- Two million a year of this insulating body, which holds a pin contact and locks onto a socket.
- Datum: mouth face; depths run inward.
- Socket nose: 8.0 mm across, 22 long, first 4.5 mm 9.2 across. Its O-ring (cord 1.5 on a 7.4 root) sits 2.7 deep; squeeze 20%.
- Two opposite latch arms, 5.5 mm wide, 11.6 long, inner faces 6.3 to 7.5 off axis. Hooks reach 8.85 off axis at 7 to 8.2 deep, backs leaning 20°; they may bend in 0.75 mm and must be reachable by finger.
- Pin contact: 5.2 mm across, tapering to 4.0 between 26.3 and 24.5 deep; needs a forward stop. Barbs 5.9 across, 29 to 31 deep.
- Spring sleeve: 7.9 mm free, 31.1 to 36.4 deep.
- Nut: M15 × 1.5, stops 37.5 deep, 3 N·m.
- Rear end, 45.5 deep: seal foot 11.2 × 2.5 mm, squeezed 20%; ring with eight teeth, 16° by 0.8 mm.
- 80 N pull; outdoors, V-0.

The O-ring decides how this piece is moulded. One front slide forms the mouth, bore and latch passages, so no parting line crosses the sealing face. The mouth narrows to 9.7 mm, which squeezes the cord about 20%, and opens at 10.4 so that the ring enters without being cut.

The material is flame-retardant polycarbonate. The passages end 8.1 mm off axis, so each hook bends in 0.75 mm and then springs into a notch that starts 7 mm deep. The catch leans 20° like the hook. The notches run out through both flats, so the mould halves form them and fingers reach the hooks.

Inside, a cone down to a 4.2 mm hole stops the pin contact about 0.4 mm past its click. A 7.6 mm bore with a step takes the spring sleeve, and a seat 11.4 mm across and 2 deep takes the seal's foot. Notches 20° wide in the rear end key the ring. Pockets leave about 1.1 mm of wall round the bore.

The part in CadQuery (millimetres):

```python
"""Plug housing: x runs forward from the back of the collar to the mouth face at 37.5, so depth is 37.5 - x; the flats face z."""

import cadquery as cq
from math import radians, tan

DRAFT, BORE_DRAFT, GUIDE_DRAFT, PLAY, LEAD_IN = 1, 0.5, 0.25, 0.1, 0.4
BODY_D, BODY_FLATS, COLLAR_L = 18.8, 11, 1.7
WAIST_D, WAIST_FROM, WAIST_RAMP, SLEEVE_D = 13.8, 6.5, 2.2, 12
POCKET_Y, POCKET_RIM, POCKET_R, POCKET_WEB = 7.2, 0.45, 0.4, 2
PAD_D, PAD_H, PAD_Y, PADS_AT = 1.5, 0.15, 6, (7.6, 14.5, 20.3)  # ejector pads in the pockets
THREAD_D, PITCH, THREAD_DEPTH, OPEN_TURNS = 15, 1.5, 0.8, 2  # M15 x 1.5
THREAD_L = 8  # as on cable glands: four to five turns bear
SEAT_D, SEAT_L = 11.4, 2  # seat of the cable seal
CRIMP_ROOM_D, RETAINER_BORE_D, BARB_ROOM_D, CONTACT_BORE_D = 8.6, 7.6, 6.2, 5.4
RETAINER_FROM, RETAINER_TO, BARB_ROOM_TO = 1.1, 6.4, 8.6
HOOK_RAKE = 20  # hook and catch lean into each other, so that a pull draws the hook outward
PLUG_L, PLUG_WAIST_TO, PLUG_POCKET_TO = 37.5, 10.7, 9.6
NOTCH_AT, NOTCH_L, NOTCH_Y, NOTCH_BEVEL, CATCH_Y, CATCH_BEVEL = 7, 5.5, 5.3, 2.7, 8.7, 22
LONG_POCKET_FROM, LONG_POCKET_TO, LONG_POCKET_Y, BORE_WALL_D = 11.8, 23.2, 3.8, 10.4
MOUTH_D, MOUTH_L, BORE_D, BORE_L, PIN_HOLE_D = 9.7, 5, 8.1, 23, 4.2
MOUTH_LEAD_D = 10.4  # wider than the fitted O-ring
PASSAGE_FROM, PASSAGE_TO, PASSAGE_W = 5.75, 8.1, 6
CLAWS = 8
TOOTH_L = 0.8
TOOTH_GAP_ARC = 20
BARB_AT = 10.5
PIN_CONTACT_L = 30.5
PIN_L = 13.5
PIN_CONE_L = 1.8
BODY_R = BODY_D / 2
CONTACT_SEAT = RETAINER_TO + PLAY - BARB_AT  # where a contact's crimp end lies in its housing


def rise(run, angle):
    return run * tan(radians(angle))


def drafted(start, end, diameter, draft=BORE_DRAFT):
    """The outline of a length of bore that narrows to its diameter at the end."""
    return (start, diameter / 2 + rise(abs(end - start), draft)), (end, diameter / 2)


def turned(*outline, arc=360):
    """The solid of an (x, radius) outline about the x axis; a sector is centred on +z."""
    return (
        cq.Workplane("XZ")
        .polyline(outline)
        .close()
        .revolve(arc, (0, 0, 0), (1, 0, 0))
        .rotate((0, 0, 0), (1, 0, 0), -arc / 2)
    )


def flared(outline, run, draft):
    """The solid of a wire that widens along the run, with its corners kept sharp."""
    wide = outline.offset2D(rise(run.Length, draft), "intersection")[0].translate(run)
    return cq.Workplane(obj=cq.Solid.makeLoft([outline, wide], True))


def thread_groove():
    """One turn of the thread's groove."""
    crest, root = THREAD_D / 2 + PLAY, THREAD_D / 2 - THREAD_DEPTH
    half = PITCH / 8 + rise(crest - root, 30)
    turn = cq.Workplane(obj=cq.Wire.makeHelix(PITCH, PITCH, crest))
    return (
        cq.Workplane("XZ")
        .polyline([(root, -PITCH / 8), (crest, -half), (crest, half), (root, PITCH / 8)])
        .close()
        .sweep(turn, isFrenet=True)
        .rotate((0, 0, 0), (0, 1, 0), -90)
    )


def housing_body(length, waist_to, pocket_to):
    """Thread, collar, cone, waist, flats and four pockets."""
    groove = thread_groove()
    body = cq.Workplane("YZ").circle(THREAD_D / 2).extrude(-THREAD_L).edges("<X").chamfer(LEAD_IN)
    # The turns that lie open between collar and nut; the rest of the thread is moulded too, but drawn plain
    for k in range(-1, OPEN_TURNS):
        body = body.cut(groove.translate((-k * PITCH, 0, 0)))
    flats = (
        cq.Workplane("YZ", origin=(COLLAR_L, 0, 0))
        .placeSketch(cq.Sketch().circle(BODY_R).rect(2 * BODY_D, BODY_FLATS, mode="i"))
        .extrude(length - COLLAR_L)
    )
    body = body.union(flats).union(
        turned((-rise(BODY_R, DRAFT), 0), (0, BODY_R), (COLLAR_L, BODY_R), (WAIST_FROM, WAIST_D / 2), (waist_to, WAIST_D / 2),
               (waist_to + WAIST_RAMP, SLEEVE_D / 2), (length, SLEEVE_D / 2), (length, 0))
    )
    inner = (WAIST_D**2 - BODY_FLATS**2) ** 0.5 / 2 + POCKET_RIM
    outline = (
        cq.Sketch()
        .polygon([(pocket_to, inner), (pocket_to, POCKET_Y), (COLLAR_L + 3 * POCKET_RIM, POCKET_Y),
                  (WAIST_FROM + POCKET_RIM / 2, inner), (pocket_to, inner)])
        .vertices()
        .fillet(POCKET_R)
    )
    pockets = (
        cq.Workplane(origin=(0, 0, -BODY_FLATS / 2))
        .placeSketch(outline)
        .extrude((BODY_FLATS - POCKET_WEB) / 2, taper=DRAFT)
        .mirror("XZ", union=True)
        .mirror("XY", union=True)
    )
    return body.cut(pockets)


def ejector_pads(*places):
    return (
        cq.Workplane()
        .pushPoints([(x, y) for x in places for y in (PAD_Y, -PAD_Y)])
        .cylinder(POCKET_WEB + 2 * PAD_H, PAD_D / 2)
    )


def rear_bore(contact_to, *beyond):
    """Notches for the claw ring, seal seat, room for the crimp, retainer seat, room for the barbs, and the contact's bore."""
    outline = (*drafted(-THREAD_L, SEAT_L - THREAD_L, SEAT_D), *drafted(SEAT_L - THREAD_L, RETAINER_FROM, CRIMP_ROOM_D),
               *drafted(RETAINER_FROM + LEAD_IN, RETAINER_TO, RETAINER_BORE_D), *drafted(RETAINER_TO, BARB_ROOM_TO, BARB_ROOM_D),
               *drafted(BARB_ROOM_TO + LEAD_IN, contact_to, CONTACT_BORE_D, GUIDE_DRAFT), *beyond)
    floor, top = TOOTH_L + PLAY - THREAD_L, THREAD_D / 2 + PLAY
    bore = turned((-THREAD_L, 0), *outline, (outline[-1][0], 0))
    gap = turned((-THREAD_L, 1), (-THREAD_L, top), (floor, top), (floor, 1), arc=TOOTH_GAP_ARC)
    for k in range(CLAWS):
        bore = bore.union(gap.rotate((0, 0, 0), (1, 0, 0), k * 360 / CLAWS))
    return bore


def plug_bore():
    """Ends in the cone that stops the pin contact's collar."""
    pin_root = CONTACT_SEAT + PIN_CONTACT_L - PIN_L
    return rear_bore(pin_root - PIN_CONE_L + PLAY, *drafted(pin_root + PLAY, PLUG_L - BORE_L, PIN_HOLE_D))


def plug_entry():
    """Mouth with a lead-in for the O-ring, bore, and the two latch passages."""
    floor, mouth = PLUG_L - BORE_L, PLUG_L - MOUTH_L
    entry = turned((PLUG_L, 0), (PLUG_L, MOUTH_LEAD_D / 2), *drafted(PLUG_L - 2 * LEAD_IN, mouth, MOUTH_D),
                   *drafted(mouth - LEAD_IN, floor, BORE_D), (floor, 0))
    outline = (
        cq.Workplane("YZ", origin=(PLUG_L - NOTCH_AT - PLAY, (PASSAGE_TO + PASSAGE_FROM) / 2, 0))
        .rect(PASSAGE_TO - PASSAGE_FROM, PASSAGE_W)
        .val()
    )
    outline = outline.fillet2D(POCKET_R / 2, outline.Vertices())
    passages = flared(outline, cq.Vector(NOTCH_AT + PLAY, 0, 0), BORE_DRAFT).mirror("XZ", union=True)
    # Lead-ins for the hooks
    lead_ins = (
        cq.Workplane()
        .polyline([(PLUG_L, PASSAGE_TO - PLAY), (PLUG_L, PASSAGE_TO + LEAD_IN), (PLUG_L - 2 * LEAD_IN, PASSAGE_TO - PLAY)])
        .close()
        .extrude(PASSAGE_W / 2 - PLAY, both=True)
        .mirror("XZ", union=True)
    )
    return entry.union(passages).union(lead_ins)


front, rear = PLUG_L - NOTCH_AT, PLUG_L - NOTCH_AT - NOTCH_L
pockets = (
    cq.Workplane(origin=((LONG_POCKET_FROM + LONG_POCKET_TO) / 2, (POCKET_Y + LONG_POCKET_Y) / 2, -BODY_FLATS / 2))
    .placeSketch(
        cq.Sketch().rect(LONG_POCKET_TO - LONG_POCKET_FROM, POCKET_Y - LONG_POCKET_Y).vertices().fillet(POCKET_R)
    )
    .extrude((BODY_FLATS - POCKET_WEB) / 2, taper=DRAFT)
    .cut(cq.Workplane("YZ").circle(BORE_WALL_D / 2).extrude(PLUG_L))
    .mirror("XZ", union=True)
    .mirror("XY", union=True)
)

# Notches that the hooks spring into
outline = cq.Wire.makePolygon(
    [(rear, NOTCH_Y), (front, NOTCH_Y), (front, PASSAGE_TO), (front + rise(CATCH_Y - PASSAGE_TO, HOOK_RAKE), CATCH_Y),
     (PLUG_L, CATCH_Y + rise(NOTCH_AT, CATCH_BEVEL)), (rear - 2 * NOTCH_BEVEL, BODY_R + NOTCH_BEVEL),
     (rear, BODY_R - NOTCH_BEVEL)],
    close=True,
)
outline = outline.fillet2D(POCKET_R, cq.Workplane(obj=outline).vertices("<Y").vals())
notches = (
    flared(outline, cq.Vector(0, 0, SLEEVE_D / 2), DRAFT)
    .mirror("XY", union=True)
    .mirror("XZ", union=True)
)

housing = (
    housing_body(PLUG_L, PLUG_WAIST_TO, PLUG_POCKET_TO)
    .cut(pockets)
    .union(ejector_pads(*PADS_AT))
    .cut(notches)
    .cut(plug_bore())
    .cut(plug_entry())
)

result = housing
```
